- Purpose: insulate one coil leg from the steel slot of a motor's stator.
- Slot, measured outward from the shaft axis: flanks from 27.2 to 39; 4.7 wide at the inner end and 8.9 at the floor; floor corners R0.6; 56.7 long, with sharp punched edges at both ends.
- Slot mouth: inward of 27.2, steel tooth tips narrow the slot to 2.5.
- Coil: 44 turns of 1.0 mm enamelled wire, fed in through the slot's inner side, then bent over at both ends.
- Wedge: a separate cap of 0.2 PET film, as long as the liner, pushed in under the tooth tips once the coil is in. Its legs reach 3.5 outward from the tips, inside the liner.
- Voltage: inverter-fed, 230 V between phases.
- Temperature: the winding is cut off at 130 °C. It is impregnated with resin afterwards.
- Quantity: 54,000 a year.

Every tenth of a millimetre here is taken from the copper, so the liner is a single PET film, 0.2 thick. It costs 0.4 of a slot that is 4.7 wide at its narrow end. The film is tough enough to be creased and to take wires dragged across it.

It is a channel that covers both flanks and the floor, and is open toward the shaft, where the wire enters. The liner doesn't insulate the coil from the tooth tips on that side; the wedge does. Its creases follow the slot's R0.6 corners. Otherwise the film would bridge them and lose room.

The liner is 61.7 long, so it stands 2.5 out of each end. That keeps the wires off the sharp punched edges where they bend over, and lengthens the surface path from copper to steel. Laser cutting and hot creasing need no dedicated die. The cut-off temperature is about PET's long-term limit, so heat ageing has to be tested.

The model, in CadQuery:

```python
"""Slot liner. Creased film. The origin is on the motor's axis, at the stack's front."""

from math import cos, pi, tan
import cadquery as cq

SHEET = 0.35
SHEETS = 162
STACK = SHEETS * SHEET
SLOTS = 18
TOOTH_W = 4.8
SLOT_TOP = 27.2
SLOT_FLOOR = 39
SLOT_ROUND = 0.6
FILM_T = 0.2
LINER_OVER = 2.5


def level(z):
    return cq.Workplane("XY").workplane(offset=z)


def slot_half_width(u, inset=0):
    """Half a slot's width, u from the axis, between teeth with parallel flanks."""
    half = pi / SLOTS
    return u * tan(half) - (TOOTH_W / 2 + inset) / cos(half)


def slot_corners(top, floor, inset):
    return [(u, side * slot_half_width(u, inset)) for u, side in ((top, -1), (floor, -1), (floor, 1), (top, 1))]


def slot_outline(top, inset=0):
    """A slot along +X from top to its floor, less inset along flanks and floor."""
    corners = slot_corners(top, SLOT_FLOOR - inset, inset)
    return cq.Sketch().polygon(corners + corners[:1]).vertices(">X").fillet(SLOT_ROUND - inset).reset()


length = STACK + 2 * LINER_OVER
bore = level(-LINER_OVER).placeSketch(slot_outline(SLOT_TOP - 1, FILM_T)).extrude(length)
liner = level(-LINER_OVER).placeSketch(slot_outline(SLOT_TOP)).extrude(length).cut(bore)

result = liner
```
